- Base of a camera dolly, joining its bogies, lifting column and drive. Datum: column axis; x right, y forward, mm.
- Bogies: centres x ±305, y −290 and 760; four M8 each, 24 × 120.
- Column foot on top: M10 from below at (±68, ±38) and (±43, −162.5). A 120 flange passes up at the datum; the belt to (0, −162.5) needs 60 width.
- Strut feet: M8 on the diagonals, radii 323 and 395.
- Gearbox, 90 square, passes at (14.8, 520); M8 posts 150 × 130 about (0, 520).
- Stiffener bars below: M8 at x ±300, y −165 to 635, every 200. Belt cover below: M5 at (±42, −100), (0, −206).
- On top, M5: electrical box, 160 × 140 and 180 × 247 about (−10, 257.5); cable tray, 195 × 200 about (205, −15). M3 board, 110 × 70 about the box's centre.
- A brake lever below, 20° off the y axis, ends at (−105, −287.5) and is gripped from behind.
- Column moment 800 N m. Indoors; 4 a year.

The deck must carry a column moment out to bogies 1,050 mm apart and offer threads for the struts, box and tray on top. I cut it from 20 mm 6061 plate by laser, then drill the holes on the mill; for four a year no casting pattern pays. At 20 mm the plate gives the M8 strut screws two diameters of thread, and there are no nuts to reach from below.

Through screws for bogies, stiffeners and drive posts sit in 9 mm deep counterbores, so their heads don't foul what lies on the deck.

Four windows take out about 9 kg. They lie clear of the strut feet, so each foot stands on whole plate. A 380 mm wide rear bay ends at y −240, which leaves the last 51 mm of the brake lever in the open. The front bay, between two ears that reach the front bogies, saves about 6 kg more. The 96 mm square opening clears the gearbox by 3 mm a side.

The part in FreeCAD (millimetres):

```python
"""Deck."""

import math

import FreeCAD as App
import Part
from FreeCAD import Vector

PITCH = {3: 0.5, 4: 0.7, 5: 0.8, 6: 1, 8: 1.25, 10: 1.5}
CORE = {3: 2.5, 4: 3.3, 5: 4.2, 6: 5, 8: 6.8, 10: 8.5}
CLEAR = {3: 3.4, 4: 4.5, 5: 5.5, 6: 6.6, 8: 9, 10: 11}
SPOTFACE = {4: 8, 5: 10, 6: 11, 8: 15, 10: 18}
GAUGE = 610
BELT_PITCH, BELT_BACK, BELT_LAND = 5, 1.2, 0.6  # back and land lie either side of the pitch line
BELT_T = BELT_BACK + BELT_LAND
BELT_WRAP = 66
BELT_SPAN = 18
TRACK_PULLEY = dict(teeth=44, face=32, hole=20, hub=(40, 10), key=6, set_screw=5)
DECK_T = 20
DECK_X = 330
DECK_YS = (-385, 620)
EAR_X, EAR_Y, REAR_BAY = 238, 855, (190, -240)
DECK_WINDOWS = [(s * x, y, w, h) for s in (-1, 1) for x, y, w, h in ((200, -35, 160, 310), (210, 450, 140, 270))]  # middle and size
BEAM_X = 300
BEAM_Y = 235
BEAM_PITCH = 200
BOGIE_YS = (-290, 760)
BOGIE_SCREWS = (24, 120)
WHEEL_D = 60
DRIVE_Y = 520
DRIVE_POSTS = (150, 130)
GEARBOX = (90, 95)
PULLEY_R, IDLER_R = TRACK_PULLEY["teeth"] * BELT_PITCH / (2 * math.pi) - BELT_LAND + BELT_T / 2, (WHEEL_D + BELT_T) / 2  # to the belt's middle
HALF_WRAP = math.radians(BELT_WRAP / 2)
PULLEY_X = (PULLEY_R + IDLER_R) * math.cos(HALF_WRAP) - BELT_SPAN * math.sin(HALF_WRAP) - IDLER_R
TRAY_SCREWS = (195, 200, 205, -15)
BOX = (230, 215, 211)
BOX_AT = (-10, 257.5)
BOX_SCREWS, HOOD_SCREWS = (160, 140), (180, BOX[1] + 32)
BOARD_HOLES = (110, 70)
MOTOR_Y = -162.5
BELT_SLOT = 60
HATCH_SCREWS = [(-42, -100), (42, -100), (0, -206)]
FOOT_SCREWS = [(x * 68, y * 38) for x in (-1, 1) for y in (-1, 1)] + [(x * 43, MOTOR_Y) for x in (-1, 1)]
EYE_R = 139
STRUT_LEAN = 19.5
STRUT_L = 660
LOW_EYE_R = EYE_R + STRUT_L * math.sin(math.radians(STRUT_LEAN))
STRUT_FOOT_SCREWS = 72
DIAGONALS = (45, 135, 225, 315)
HOUSING_FLANGE = (120, 12)
SIDES = (-1, 1)


def grid(dx, dy, x=0, y=0):
    return [(x + i * dx / 2, y + j * dy / 2) for i in SIDES for j in SIDES]


def polar(r, angle):
    return r * math.cos(math.radians(angle)), r * math.sin(math.radians(angle))


def outline(*corners):
    """A face through corners (x, y, radius)."""
    points, edges, ends = [Vector(x, y, 0) for x, y, _ in corners], [], []
    for k, p in enumerate(points):
        r = corners[k][2]
        a = (points[k - 1] - p).normalize()
        b = (points[(k + 1) % len(points)] - p).normalize()
        half = a.getAngle(b) / 2
        middle = p + (a + b).normalize() * (r / math.sin(half) - r)
        ends.append((p + a * (r / math.tan(half)), middle, p + b * (r / math.tan(half))))
    for k, (first, middle, after) in enumerate(ends):
        edges.append(Part.LineSegment(ends[k - 1][2], first).toShape())
        edges.append(Part.Arc(first, middle, after).toShape())
    return Part.Face(Part.Wire(edges))


def mirrored(half):
    """The corners of an outline that is the same on both sides of x = 0."""
    return [*half, *[(-c[0], *c[1:]) for c in half[::-1]]]


def window(x, y, w, h, r):
    """A cutter for a rounded opening, by its middle and size."""
    corners = [(x + i * w / 2, y + j * h / 2, r) for i, j in ((-1, -1), (1, -1), (1, 1), (-1, 1))]
    return outline(*corners).extrude(Vector(0, 0, DECK_T))


def bore(points, d, depth):
    return [Part.makeCylinder(d / 2, depth, Vector(x, y, DECK_T - depth)) for x, y in points]


def tapped(points, m, depth):
    """Blind threads, drilled three pitches deeper."""
    return bore(points, m, depth) + bore(points, CORE[m], depth + 3 * PITCH[m])


def counterbored(points, m, through, sink):
    return bore(points, CLEAR[m], through) + bore(points, SPOTFACE[m], sink)


BOGIES = [(s * GAUGE / 2, y) for s in SIDES for y in BOGIE_YS]
BOGIE_BOLTS = [p for x, y in BOGIES for p in grid(*BOGIE_SCREWS, x, y)]
BEAM_BOLTS = [(s * BEAM_X, BEAM_Y + k * BEAM_PITCH) for s in SIDES for k in range(-2, 3)]
POSTS = grid(*DRIVE_POSTS, 0, DRIVE_Y)
STRUT_FOOT_BOLTS = [polar(LOW_EYE_R + s * STRUT_FOOT_SCREWS / 2, a) for a in DIAGONALS for s in SIDES]

deck = outline(*mirrored([(*REAR_BAY, 30), (REAR_BAY[0], DECK_YS[0], 15), (DECK_X, DECK_YS[0], 15), (DECK_X, EAR_Y, 15), (EAR_X, EAR_Y, 15), (EAR_X, DECK_YS[1], 30)])).extrude(Vector(0, 0, DECK_T))

# The belt slot runs from the motor into the housing's opening
slot_r = BELT_SLOT / 2
slot_sides = Part.makePolygon([Vector(slot_r, MOTOR_Y, 0), Vector(slot_r, 0, 0), Vector(-slot_r, 0, 0), Vector(-slot_r, MOTOR_Y, 0)])
slot_end = Part.Arc(Vector(-slot_r, MOTOR_Y, 0), Vector(0, MOTOR_Y - slot_r, 0), Vector(slot_r, MOTOR_Y, 0)).toShape()
slot = Part.Face(Part.Wire([*slot_sides.Edges, slot_end])).extrude(Vector(0, 0, DECK_T))

openings = [window(x, y, w, h, 25) for x, y, w, h in DECK_WINDOWS]
openings.append(Part.makeCylinder(HOUSING_FLANGE[0] / 2 + 2, DECK_T))
openings.append(slot)
openings.append(window(PULLEY_X, DRIVE_Y, GEARBOX[0] + 6, GEARBOX[0] + 6, 10))
for opening in openings:
    deck = deck.cut(opening)

holes = counterbored(BOGIE_BOLTS + BEAM_BOLTS + POSTS, 8, DECK_T, 9)
holes += bore(STRUT_FOOT_BOLTS, 8, DECK_T)
holes += bore(FOOT_SCREWS, CLEAR[10], DECK_T)
holes += bore(HATCH_SCREWS, 5, DECK_T)
holes += tapped(grid(*BOX_SCREWS, *BOX_AT) + grid(*HOOD_SCREWS, *BOX_AT) + grid(*TRAY_SCREWS), 5, 11)
holes += tapped(grid(*BOARD_HOLES, *BOX_AT), 3, 10)
deck = deck.cut(holes).removeSplitter()

result = deck
Part.show(result)
```
